Background: a stacker's fork carriage is a thick upright plate. Two side pieces behind it carry the guide rollers that run in the mast. Design the side piece. Datum: the plate's rear face, and the height of the lower roller.

- Roller axes: 69 behind the plate, at heights 0 and 364. Each roller's stub has a 24.8 spigot, 9 long, and a 48 collar, welded to the outer face.
- The mast's crossbars begin 122.3 behind the plate; the piece slides past them.
- With the forks down, the mast's foot beam lies under the piece, its top 41 below the lower roller.
- At the top of the travel, a stop bar lies from 107.3 to 122.3 behind the plate. The piece must meet its underside at height 311, while its upper roller runs on past it.
- Load: 14.5 kN on each roller, front to rear, 18.5 outside the face.
- 2,000 a year.

Rollers, stop and weld all lie in one profile, so the piece is laser cut from S355 plate and welded to the carriage by its straight front edge.

It is 20 thick. The roller's load acts 28.5 from the plate's middle and bends it by 413 Nm. Over a 100 mm strip that is 413,000 / 6,667 = 62 MPa.

The lower part reaches 117.3 back, 5 short of the crossbars. At height 311 it steps in to 104, which clears the stop bar by 3.3. The step is the shoulder that meets the bar, over 10 x 20 mm. So the stop needs no part of its own on the carriage.

The profile runs from 38 below the lower roller to 35 above the upper one, which leaves room for the stubs' collars and their welds. Its lower edge stays 3 above the foot beam. The holes are 25.2, an easy fit for the spigots. The rear outer corners are rounded to 30.

The part in FreeCAD (millimetres):

```python
"""Carriage cheek, drawn flat.

X runs rearward from the carriage plate's front face, 40 ahead of its rear face; Y runs up from the floor, 148 below the lower roller.
"""

import math

import FreeCAD as App
import Part
from FreeCAD import Vector

ROLLER_D = 77.7
ROLLER_PLAY = 1
STAGGER = 18
RAIL_GAP = ROLLER_D + ROLLER_PLAY
OUTER_DEEP = 110
OUTER_BACK = 200
OUTER_X = OUTER_BACK - OUTER_DEEP / 2
INNER_X = OUTER_X - 2 * STAGGER
WEB_T = 10
FLANGE_T = 15
TRACK_SKIM = 1
WEB_W = RAIL_GAP - 2 * TRACK_SKIM
INNER_BACK = INNER_X + WEB_W / 2 + FLANGE_T
RAIL_Z = 82
STUB_SPIGOT = (25, WEB_T)
FREE_STROKE = 880
TIE_H = 100
INNER_TIE_Z = (RAIL_Z, 720, 2200)
OVERRUN = 6
CARRIAGE_STOP = (15, 50, 356)
CARRIAGE_STOP_Z = INNER_TIE_Z[2] + TIE_H / 2
SHOULDER_X = INNER_BACK - 5
SHOULDER_Z = CARRIAGE_STOP_Z - CARRIAGE_STOP[1] / 2 - 2 * FREE_STROKE - OVERRUN
CARRIAGE_T = 40
CHEEK_T, CARRIAGE_ROLLER_Z = 20, (148, 512)


def outline(*points):
    """A closed outline through corners (x, y), or (x, y, radius) where they are rounded."""
    corners = [Vector(p[0], p[1], 0) for p in points]
    stops = []
    for i, p in enumerate(points):
        corner = corners[i]
        if len(p) == 2:
            stops.append((corner,))
            continue
        back = (corners[i - 1] - corner).normalize()
        ahead = (corners[(i + 1) % len(corners)] - corner).normalize()
        half = back.getAngle(ahead) / 2
        reach = p[2] / math.tan(half)
        middle = (back + ahead).normalize() * (p[2] / math.sin(half) - p[2])
        stops.append((corner + back * reach, corner + middle, corner + ahead * reach))
    edges = []
    for i, stop in enumerate(stops):
        edges.append(Part.LineSegment(stops[i - 1][-1], stop[0]).toShape())
        if len(stop) == 3:
            edges.append(Part.Arc(*stop).toShape())
    return Part.Face(Part.Wire(edges))


def holes(d, spots):
    """Round holes through the cheek."""
    return [Part.makeCylinder(d / 2, CHEEK_T + 2, Vector(x, y, -CHEEK_T / 2 - 1)) for x, y in spots]


low, high = CARRIAGE_ROLLER_Z
profile = outline((CARRIAGE_T, low - 38), (SHOULDER_X, low - 38, 30), (SHOULDER_X, SHOULDER_Z), (INNER_X + 35, SHOULDER_Z, 2), (INNER_X + 35, high + 35, 30), (CARRIAGE_T, high + 35))
cheek = profile.translated(Vector(0, 0, -CHEEK_T / 2)).extrude(Vector(0, 0, CHEEK_T))
cheek = cheek.cut(holes(STUB_SPIGOT[0] + 0.2, [(INNER_X, z) for z in CARRIAGE_ROLLER_Z]))

result = cheek
Part.show(result)
```
